Each front leg of a pallet truck ends in an upright 20 mm steel plate with a 60.4 mm hole. This part stands out from the plate and carries an idle load wheel. All distances run outward from the plate's outer face.

- Wheel load: 20 kN, acting at 53 mm.
- The wheel turns on two taper roller bearings with 50 mm bores, whose inner rings stand still. The inner bearing's back is at 17 mm, the outer bearing's outer face at 78 mm.
- The inner rings must slide on by hand, so that shims between them can set the end play.
- A 4 mm washer and a self-locking M30 x 1.5 bearing nut, 7 mm thick, clamp both rings.
- A seal for a 70 mm shaft sits from 3 to 13 mm.
- The wheel's cap leaves room up to 95 mm.
- Once the axle is welded in, the leg's steel channel is set flat against the plate's back, over part of the hole. Neither axle nor weld may stand out there.
- 200 a year, for indoor use.

The load bends the axle most where it steps down to the bearings: 20 kN x 36 mm on 50 mm diameter gives about 60 MPa. Plain S355 carries that and welds well to the plate. Everything is round about one axis, so it is turned from bar.

A 60 mm spigot enters the plate and stops 5 mm short of its back, which leaves room for a weld there. The 70 mm collar bears on the plate's face, serves as the seal's track and ends at 17 mm as the shoulder for the inner bearing.

The bearing seat is 49.98 mm, so the rings slide. It ends at 77 mm, 1 mm inside the outer bearing's face. The nut therefore clamps the rings and not the axle's own step. A 27.5 mm undercut lets the thread run out. The end at 93 mm clears the cap by 2 mm.

CAD program (CadQuery, mm):

```python
"""Stub axle. z runs outward along the axle; z = 0 lies 3 mm outside the plate's outer face."""

import cadquery as cq

RAIL_H = 55
LEG_IN = 475
NOSE_T = 20
LEG_BACK = LEG_IN + RAIL_H
WHEEL_Y = 553
TAPER_BORE = 50
CONE_PLAY = 0.02
SEAL_D = 70
CONE_IN = 14
CONE_OUT = 75


def turned(*profile):
    """A body of revolution about z from its (diameter, z) corners."""
    return cq.Workplane("XZ").polyline([(d / 2, z) for d, z in profile]).close().revolve(360, (0, 0), (0, 1))


def make_stub_axle():
    face, end = LEG_BACK + NOSE_T - WHEEL_Y, CONE_OUT + 15
    back = face - NOSE_T + 5  # leaves room for the weld behind the nose plate
    return turned((0, back), (58, back), (60, back + 1), (60, face), (SEAL_D, face), (SEAL_D, CONE_IN - 1), (SEAL_D - 2, CONE_IN), (TAPER_BORE - CONE_PLAY, CONE_IN),
                  (TAPER_BORE - CONE_PLAY, CONE_OUT - 2), (TAPER_BORE - 2, CONE_OUT - 1), (27.5, CONE_OUT - 1), (27.5, CONE_OUT + 3), (30, CONE_OUT + 3), (30, end - 1), (28, end), (0, end))


result = make_stub_axle()
```
